Two rotor shafts of a screw compressor end in a bearing flange. A cover has to close it, hold the bearings' outer rings and let oil cross from one set to the other.

Datum: the flange's end face, on the male axis. The female axis is 45 away.

- Flange outline: radius 37 about the male axis and 32 about the female, joined by tangents.
- M6 threads: three at 30 from the male axis (above, below and on the far side) and three at 25 from the female axis, likewise.
- Clamp rings, 40 to 47 and 28 to 35 in diameter, stand 0.8 proud of the flange. The cover must land on them, with a 1 mm rubber gasket around.
- Lock nuts of 32 and 25 turn inside. The shaft ends reach 6 and 5.
- Oil: up to 120 °C, and 14 bar if its return blocks.

We build 1,500 compressors a year, with one cover each.

The cover presses on two steel rings and a gasket at once, so it needs one flat, stiff joint face. Cast iron gives that. The sand forms the pear-shaped outline with 1.5° of draft, and only the joint face, the inner room and the screw holes with their seats are cut.

- **Landing on the rings.** The room is 41 wide over the male nut and 30 over the female. Except at the oil channel, rims of 3 and 2.5 mm of the clamp rings stay under the face. The rings stop the cover at 0.8, which squeezes the gasket by 20%.
- **Room for nuts and oil.** It is 10 deep and clears the shaft ends by 4.8 and 5.8. A channel 14 wide joins both halves, so oil from the male bearings goes on to the female ones.
- **Strength.** The roof is 7.5 thick. Taken as a clamped strip 41 wide at 14 bar, it sees 1.4 × 41² / (2 × 7.5²) = 21 MPa, which is low for iron.

The part in CadQuery (millimetres):

```python
"""Outlet cover. z = 0 is its joint face, which lies 0.8 out from the flange's end face."""

from math import acos, cos, degrees, radians, sin, tan
import cadquery as cq


def polar(r, angle, x=0):
    return x + r * cos(radians(angle)), r * sin(radians(angle))


CLEAR = {4: 4.5, 5: 5.5, 6: 6.6, 8: 9, 10: 11, 12: 13.5}  # ISO 273
MALE_PR = 20
FEMALE_PR = 25
ROTOR_X = MALE_PR + FEMALE_PR
DRAFT, CAST_R, STOCK = 1.5, 3, 3  # sand castings: degrees, fillets, and stock for machining
LARGE_OUTSIDE, SMALL_OUTSIDE = 47, 35  # ISO 15 sizes 204 and 202
COVER_L = 16
COVER_HOLES = [*(polar(30, a) for a in (90, 180, 270)), *(polar(25, a, ROTOR_X) for a in (-90, 0, 90))]
TOWER_R = (37, 32)
NUT_ROOM = 10


def pear(radii, height, taper=0):
    """Two rounds about the rotors' axes, joined by their tangents."""
    male, female = radii
    lean = degrees(acos((male - female) / ROTOR_X))
    return (
        cq.Workplane("XY")
        .moveTo(*polar(male, lean))
        .threePointArc((-male, 0), polar(male, -lean))
        .lineTo(*polar(female, -lean, ROTOR_X))
        .threePointArc((ROTOR_X + female, 0), polar(female, lean, ROTOR_X))
        .close()
        .extrude(height, taper=taper)
    )


def lock_nut_room(depth):
    """The room over both lock nuts, through which oil passes from one bearing set to the other."""
    return (
        cq.Workplane("XY")
        .circle((LARGE_OUTSIDE - 6) / 2)
        .extrude(depth)
        .union(cq.Workplane("XY").center(ROTOR_X, 0).circle((SMALL_OUTSIDE - 5) / 2).extrude(depth))
        .union(cq.Workplane("XY").box(ROTOR_X, 14, depth, centered=(False, True, False)))
    )


# The draft starts at the casting's foot, which is machined off by STOCK
machined_r = [r - STOCK * tan(radians(DRAFT)) for r in TOWER_R]

cover = (
    pear(machined_r, COVER_L + STOCK / 2, DRAFT)
    .faces(">Z")
    .edges()
    .fillet(CAST_R / 2)
    .cut(lock_nut_room(NUT_ROOM))
    .faces(">Z")
    .workplane(origin=(0, 0, 0))
    .pushPoints(COVER_HOLES)
    .cboreHole(CLEAR[6], 12, STOCK / 2)
)

result = cover
```
